The cable plugs of a robot's forearm sit on top of its elbow and need a removable hood. The joint face slopes up 13° toward the front when the forearm is level. From its origin, x forward, a 1 mm gasket (0.8 mm when squeezed) runs from x = −72 to 108 and 77 mm to each side. The housing has M4 threads at (−52, ±73), (20, ±73) and (98, ±36). Air tubes rise 45 mm above the face between x = −30 and 15; plugs and clamps need 25 mm between −40 and 70. The elbow turns in a fork: stay within 80 mm of the middle plane and 180 mm of the elbow axis, which lies 87 mm below the origin. It must resist knocks and coolant, and seal under 1 m of water. Fitters remove it with a hex key. We build 400 robots a year.

A deep, rounded hood at 400 a year suits sand casting in A356 aluminium, with the rim up; a die-casting mould wouldn't pay. The walls are about 4.5 mm, 3.8 mm where the roof is thinnest, and the sides taper 1.4°, so the pattern draws. Only the rim, the holes and the screws' grooves are machined.

Before its corners are rounded, the roof falls from 71 mm at the rear to 42 mm in front. That is 12.8° against the joint face, so it lies level with the forearm and clears the tubes by 8 mm or more. A 46 mm radius at the rear leaves the hood about 63 mm high. The front leans back. The roof's front corner, the farthest point, is about 162 mm from the elbow axis, inside the 180 mm allowed.

Screws through the roof would be very long. Instead, 10 mm grooves run down the outside to seats 8 mm above the rim, where M4 × 16 screws are reached with a straight key. Bosses about 18 mm across at the rim and up to 21 mm at the roof close the grooves from inside with 4 mm of metal or more.

The part in CadQuery (millimetres):

```python
"""Elbow cap."""

import cadquery as cq

STOCK = 2.5  # machining stock on castings
GASKET_GAP = 0.8
CLEARANCE = 4.5  # M4

CAP_X, CAP_Y, CAP_WALL, CAP_EDGE = (-72, 108), 77, 4.5, 11
CAP_TOP = [(-45, 71), (83, 42)]  # rear and front corner of its roof before rounding: x, and height over the joint face; the front slopes down and forward from there
CAP_CORNER = 34  # radius of its front corners, seen from above
CAP_SPOTS = [*((x, y) for x in (-52, 20) for y in (-73, 73)), (98, -36), (98, 36)]
CAP_GROOVE = 10
CAP_SEAT = 8.8  # z = 0 is the housing's joint face, under the gasket
GROOVE_HEIGHT = 62


def cap_plan(back, front, inset=0):
    """The cap seen from above."""
    side = CAP_Y - inset
    return (
        cq.Sketch()
        .polygon([
            (back + inset, -side),
            (front - inset, -side),
            (front - inset, side),
            (back + inset, side),
            (back + inset, -side),
        ])
        .vertices(">X")
        .fillet(CAP_CORNER - inset)
        .reset()
    )


def cap_body(inset, foot):
    (back, front), (rear_top, front_top) = CAP_X, CAP_TOP
    rear, ahead = (x + (x - top[0]) * (GASKET_GAP - foot) / top[1] for x, top in ((back, rear_top), (front, front_top)))
    side = (
        cq.Sketch()
        .polygon([
            (rear + inset, foot),
            (ahead - 1.2 * inset, foot),
            (front_top[0] - 0.6 * inset, front_top[1] - inset),
            (rear_top[0] + inset, rear_top[1] - inset),
            (rear + inset, foot),
        ])
        .vertices(">>Y[-2]")
        .fillet(CAP_EDGE + 1 - inset)
        .reset()
        .vertices(">Y")
        .fillet(46 - inset)
        .reset()
    )
    plan = (
        cq.Workplane("XY", origin=(0, 0, foot - 1))
        .placeSketch(cap_plan(back - 20, front + 2, inset))
        .extrude(81 - foot, taper=1.4)
    )
    return (
        cq.Workplane("XZ", origin=(0, CAP_Y + 2, 0))
        .placeSketch(side)
        .extrude(2 * (CAP_Y + 2))
        .intersect(plan)
        .edges()
        .filter(lambda e: abs(e.Center().y) > 40 and e.Center().z > foot + 1 and abs(e.tangentAt(0.5).z) < 0.99)
        .fillet(CAP_EDGE - inset)
    )


def elbow_cap_skin():
    return cap_body(0, GASKET_GAP - STOCK)


def elbow_cap_room():
    posts = (
        cq.Workplane("XY", origin=(0, 0, 75))
        .workplane(invert=True)
        .pushPoints(CAP_SPOTS)
        .circle((CAP_GROOVE + 12) / 2)
        .extrude(80, taper=1.5)
    )
    return cap_body(CAP_WALL, GASKET_GAP - STOCK - 1).cut(posts)


cap = (
    elbow_cap_skin()
    .cut(elbow_cap_room())
    .cut(cq.Workplane("XY", origin=(0, 0, -5)).rect(240, 200).extrude(GASKET_GAP + 5))
    .copyWorkplane(cq.Workplane("XY", origin=(0, 0, CAP_SEAT + GROOVE_HEIGHT)))
    .pushPoints(CAP_SPOTS)
    .cboreHole(CLEARANCE, CAP_GROOVE, GROOVE_HEIGHT)
)

result = cap
```
